Design the shaft of a small stepping motor's rotor. It runs at up to 3,500 r/min with 0.13 N m. Stations are measured from its front end.

- 0 to 13.5 mm: a gear hub with a 5 mm bore, fixed by an M3 set screw at 2.25 mm.
- 13.5 to 18.5 and 44.5 to 49.5 mm: ball bearings with 5 mm bores, pressed on.
- 22.5 to 40.5 mm: the rotor's core, bonded on. Its 6 mm hole has a flat 2.62 mm from the axis, which sets the angle of its teeth. An axially magnetised magnet lies in its middle, and the field must go out through the teeth.
- 40.5 to 44.5 mm: a loose spacer with a 6 mm bore.
- 68 to 75 mm: an encoder wheel with a 4 mm bore and an M3 set screw at 72 mm.
- The rotor runs in an air gap of 0.06 mm.
- 3,000 a year.

The magnet decides the material. An ordinary steel shaft would lead its field straight from one end of the core to the other, past the teeth, so I use 303 stainless, which is non-magnetic and turns well. Strength isn't critical: 0.13 N m in a 4.98 mm shaft is about 5 MPa.

The shaft is 75 mm long and steps down both ways from an 8 mm collar, which fills the 4 mm between front bearing and core. Everything therefore goes on from one end or the other. The journals are 5.008 mm for a press fit, and the lengths that the bearings pass over are 4.98 mm or less. The core's seat is 5.96 mm, with 0.02 mm all round for adhesive.

Three milled flats serve the two set screws and the core. All seats are ground in one holding, because any run-out between journals and core comes off the 0.06 mm gap.

The model, in build123d:

```python
"""Rotor shaft."""

from math import radians, tan
from build123d import *

HOUSING_END = 48.5
PLATE_END = 58.5
STATOR_END = 74.5
LEAD_IN = 0.3
MOTOR_BEARING = (5, 16, 5)  # 625-2RS: the front one's lips keep the gear's grease out of the motor
SEAT_FIT, SLIP_FIT = 0.008, 0.02  # bearing seats are m5 on the shafts, H7 in the housings
CAM_HUB_AT = 35
CAM_HUB_W = 4.5
FRONT_BEARING_END = HOUSING_END + MOTOR_BEARING[2]
SHEET = 0.5
END_SHEETS = 2
STACK_AT, STACK_END = PLATE_END - END_SHEETS * SHEET, STATOR_END + END_SHEETS * SHEET
CORE_D = 6
CORE_FLAT = 2.6
BOND_GAP = 0.02
COLLAR_D, SPACER_LENGTH = 8, 4
REAR_BEARING_AT = STACK_END + SPACER_LENGTH
TAIL_D, TAIL_AT, TAIL_END, FLAT_DEPTH = 4, 102.3, 110, 0.5
ROTOR_EDGE, CORE_LEAD_IN, ROTOR_CENTRE_HOLE = 0.2, 0.45, 1.5


def slope(angle):
    return tan(radians(angle))


def figure(points, plane=Plane.XY):
    with BuildSketch(plane) as sketch:
        Polygon(*points, align=None)
    return sketch.sketch


def half_section(*points):
    """The (radius, z) outline of a round piece."""
    return figure(points, Plane.XZ)


def rotor_shaft_steps():
    """Diameter, from and to, measured from the shaft's front end."""
    journal, slip, rear_end = MOTOR_BEARING[0] + SEAT_FIT, MOTOR_BEARING[0] - SLIP_FIT, REAR_BEARING_AT + MOTOR_BEARING[2]
    sizes = [slip, journal, COLLAR_D, CORE_D - 2 * BOND_GAP, journal, slip, TAIL_D - SLIP_FIT]
    stations = [CAM_HUB_AT, HOUSING_END, FRONT_BEARING_END, STACK_AT, REAR_BEARING_AT - LEAD_IN, rear_end, TAIL_AT, TAIL_END]
    return [(d, a - CAM_HUB_AT, b - CAM_HUB_AT) for d, a, b in zip(sizes, stations, stations[1:])]


def rotor_shaft_flats():
    """Height over the axis, from and to: for the gear hub, the core and the encoder wheel."""
    steps = rotor_shaft_steps()
    return [(MOTOR_BEARING[0] / 2 - FLAT_DEPTH, 0, CAM_HUB_W), (CORE_FLAT, *steps[3][1:]), (TAIL_D / 2 - FLAT_DEPTH, steps[-1][1] + 1, steps[-1][2])]


steps = rotor_shaft_steps()
cam, _, _, core, _, slip, tail = steps
centre = [(ROTOR_CENTRE_HOLE / 2, tail[2]), (0, tail[2] - ROTOR_CENTRE_HOLE / 2 / slope(30))]
with BuildPart() as shaft:
    revolve(half_section((0, 0), *[(d / 2, z) for d, *ends in steps for z in ends], *centre), Axis.Z)
    rim = lambda d, z: [e for e in shaft.edges().filter_by(GeomType.CIRCLE) if abs(e.radius - d / 2) + abs(e.arc_center.Z - z) < 0.001]
    chamfer(rim(cam[0], 0) + rim(slip[0], slip[2]) + rim(tail[0], tail[2]), ROTOR_EDGE)
    chamfer(rim(core[0], core[2]), CORE_LEAD_IN)
    for height, start, end in rotor_shaft_flats():
        with Locations((0, height, start)):
            Box(COLLAR_D, COLLAR_D, end - start, align=(Align.CENTER, Align.MIN, Align.MIN), mode=Mode.SUBTRACT)

result = shaft.part
```
